- Last part of a robot arm: takes weld guns and grippers and turns with the wrist.
- Datum: the output face of the wrist reducer, measured forward. That face is 120 mm across, with twelve M8 threads on a 78 mm circle and an 8 mm dowel 52 mm from the axis.
- Tool face 33 mm ahead, to ISO 9409-1 on a 160 mm circle: eleven M10 threads, one 10 mm pin hole, 100 mm H7 pilot.
- The wrist's fixed nose, 194 mm across, ends 6 mm behind the datum.
- Load: 175 kg centred 250 mm ahead of the tool face; 1500 N m peak about the axis.
- A two-pin gauge sets the axis's zero from a 6 mm hole in the rim.
- Tools are changed often; spatter and knocks are normal.
- 200 a year.

Tool changes wear threads and pilot, so the flange is quenched and tempered 42CrMo4 rather than aluminium. It is turned from bar in two chuckings, since the pilots open on opposite faces. The second grips the finished rim in soft jaws bored in place, which keeps both pilots true to each other. Then it is drilled, reamed and tapped. Blackening adds no thickness to the fits.

The outside is 184 mm, leaving 7 mm of metal outside the M10 threads. These are 18 mm deep. At the back a 3 mm recess fits over the reducer's output, and the rim stays 3 mm clear of the nose.

The 100 mm pilot is 10 mm deep, behind a 114 mm relief of 2 mm. A 21 mm web remains, and twelve M8 screws pass through it with their heads sunk 10 mm, below the pilot's floor. At 22.5 kN each, friction holds 12 × 22.5 × 0.15 × 39 = 1580 N m, just over the peak. The dowel hole is 0.3 mm loose, so the dowel only locates.

The gauge hole is reamed into the rim, 5 mm ahead of the reducer's face.

CAD program (FreeCAD, mm):

```python
"""Tool flange. ISO 9409-1-160-11-M10. z runs forward along its axis; the reducer's output face, the datum, lies at z = 202."""

import math
import FreeCAD as App
import Part
from FreeCAD import Vector

LEAD = 0.8  # lead-in of bores and spigots
PITCH = {3: 0.5, 4: 0.7, 5: 0.8, 6: 1, 8: 1.25, 10: 1.5, 12: 1.75, 16: 2, 20: 2.5, 24: 3, 30: 2, 36: 2, 85: 2}
CLEAR = {3: 3.4, 4: 4.5, 5: 5.5, 6: 6.6, 8: 9, 10: 11, 12: 13.5, 16: 17.5}
SINK = {5: 10, 6: 11, 8: 15, 10: 18, 12: 20, 16: 26}  # counterbores of cap screws
DRILL_POINT = 118
DOWEL = 8
DOWEL_PLAY = 0.3
ZERO_D, ZERO_DEPTH = 6, 10  # each axis has a reamed hole on both its links; a two-pin gauge in them sets its encoder


def polar(radius, angle, z=0):
    return Vector(radius * math.cos(math.radians(angle)), radius * math.sin(math.radians(angle)), z)


def ring(circle, count, start=None, z=0):
    """Points on a bolt circle; the first lies half a step off the x axis unless start says otherwise."""
    start = 180 / count if start is None else start
    return [polar(circle / 2, start + 360 * k / count, z) for k in range(count)]


HAND = 235
CARRIER = 120
J6_FACE = 202
FLANGE_D, FLANGE_BACK, FLANGE_PILOT, FLANGE_RELIEF = 184, 199, (100, 10), (114, 2)  # ISO 9409-1-160
FLANGE_HOLES = ring(160, 12, 0, HAND)


def spun(points):
    """A solid of revolution about z from (radius, z) points."""
    outline = [Vector(r, 0, z) for r, z in points]
    face = Part.Face(Part.makePolygon(outline + outline[:1]))
    return face.revolve(Vector(0, 0, 0), Vector(0, 0, 1), 360)


def drilled(d, depth):
    """The room of a blind or reamed hole, with its face at z = 0."""
    r, tip = d / 2, 1 / math.tan(math.radians(DRILL_POINT / 2))
    return spun([(0, 1), (r, 1), (r, -depth), (0, -depth - r * tip)])


def tapped(size, depth):
    """The room of a blind tapped hole, drilled three pitches deeper, with its face at z = 0."""
    r, pitch = size / 2, PITCH[size]
    core, deep = r - pitch / 2, depth + 3 * pitch
    tip = 1 / math.tan(math.radians(DRILL_POINT / 2))
    return spun([(0, 1), (r, 1), (r, -depth), (core, -depth), (core, -deep), (0, -deep - core * tip)])


FLANGE_FLOOR = HAND - FLANGE_RELIEF[1] - FLANGE_PILOT[1]
CARRIER_HOLES = ring(78, 12, z=FLANGE_FLOOR)

outer, recess, pilot, relief = FLANGE_D / 2, CARRIER / 2, FLANGE_PILOT[0] / 2, FLANGE_RELIEF[0] / 2
shoulder = HAND - FLANGE_RELIEF[1]
relief_lead = FLANGE_RELIEF[1] / 4
flange = spun([
    (0, J6_FACE), (recess, J6_FACE), (recess, FLANGE_BACK + LEAD), (recess + LEAD, FLANGE_BACK),
    (outer - LEAD, FLANGE_BACK), (outer, FLANGE_BACK + LEAD), (outer, HAND - LEAD), (outer - LEAD, HAND),
    (relief + relief_lead, HAND), (relief, HAND - relief_lead), (relief, shoulder),
    (pilot + LEAD, shoulder), (pilot, shoulder - LEAD), (pilot, FLANGE_FLOOR), (0, FLANGE_FLOOR),
])

thread = tapped(10, 18)
threads = [thread.translated(p) for p in FLANGE_HOLES[1:]]
pin = drilled(10, 14).translated(FLANGE_HOLES[0])
bolts = [Part.makeCylinder(CLEAR[8] / 2, FLANGE_FLOOR - J6_FACE + 2, p + Vector(0, 0, 1), Vector(0, 0, -1))
         for p in CARRIER_HOLES]
sinks = [Part.makeCylinder(SINK[8] / 2, 10 + 1, p + Vector(0, 0, 1), Vector(0, 0, -1)) for p in CARRIER_HOLES]
dowel = drilled(DOWEL + DOWEL_PLAY, 12).rotated(Vector(0, 0, 0), Vector(1, 0, 0), 180).translated(Vector(52, 0, J6_FACE))
zero = drilled(ZERO_D, ZERO_DEPTH).rotated(Vector(0, 0, 0), Vector(0, 1, 0), 90).translated(Vector(FLANGE_D / 2, 0, FLANGE_BACK + 8))

flange = flange.cut(threads + [pin])
flange = flange.cut(bolts)
flange = flange.cut(sinks)
flange = flange.cut([dowel, zero])

result = flange
Part.show(result)
```
